Background: a rotary table's drive shaft ends in a slit socket, 17 mm outside and 14 mm inside, that slips over a servo's plain shaft. Something must squeeze it tight.

Requirements:
- Transmit 4.8 N m through the joint without slip, in both directions.
- Fit in the 12 mm of length between a shoulder and a circlip on the socket.
- Slide freely on the socket when slack.
- Be tightened from one side with a 3 mm hex key. The key's hole lies at the middle of those 12 mm, and its axis passes 12 mm beside the shaft's.
- Turn at 2,000 rpm inside a 47.5 mm bore.
- Survive a motor change at every hire.
- Quantity: 800 a year.

A 3 mm key means an M4 cap screw, and the key's hole puts it 12 mm from the axis. That leaves about 1.2 mm between its clearance hole and the 17.02 mm bore. Tightened to 4.95 N m, a class 12.9 screw pulls about 6.2 kN. Taken as a plain pinch at 0.12 friction, that holds 10 N m on a 14 mm shaft, twice what is needed.

The ring is 36 mm across and 12 mm high, so it fills the given length and stays over 5 mm clear of the bore around it. One slit of 1.5 mm, on the screw's side, lets it close; the uncut side acts as the hinge.

The head is sunk to a flat seat 5.5 mm from the slit's middle. The far half carries the thread, so there is no loose nut to lose during a motor change. I turn it from C45 bar, since aluminium threads would wear with repeated tightening, and black it.

The model, in CadQuery:

```python
"""Clamp ring."""

import cadquery as cq

CLEAR_M4 = 4.5
SINK_M4 = 7.5
SMALL_EDGE = 0.3
CLAMP_OFFSET = 12  # the screw and the key's hole lie this far beside the shaft's axis
CLAMP_D, CLAMP_H, CLAMP_SLIT, CLAMP_SEAT, CLAMP_PLAY = 36, 12, 1.5, 5.5, 0.02
SOCKET_OD = 17

slit = (
    cq.Workplane("XY")
    .box(CLAMP_D, CLAMP_SLIT, CLAMP_H, centered=(False, True, False))
    .translate((-CLAMP_D, 0, 0))
)

screw = [(-CLAMP_OFFSET, CLAMP_H / 2)]

ring = (
    cq.Workplane("XY")
    .circle(CLAMP_D / 2)
    .circle((SOCKET_OD + CLAMP_PLAY) / 2)
    .extrude(CLAMP_H)
    .edges("%CIRCLE")
    .chamfer(SMALL_EDGE)
    .cut(slit)
    .copyWorkplane(cq.Workplane("XZ", origin=(0, -CLAMP_D / 2, 0)))
    .pushPoints(screw)
    .circle(SINK_M4 / 2)
    .cutBlind(-(CLAMP_D / 2 - CLAMP_SEAT))
    .pushPoints(screw)
    .circle(CLEAR_M4 / 2)
    .cutBlind(-CLAMP_D / 2)
    .pushPoints(screw)
    .circle(4 / 2)
    .cutBlind(-CLAMP_D)
)

result = ring
```
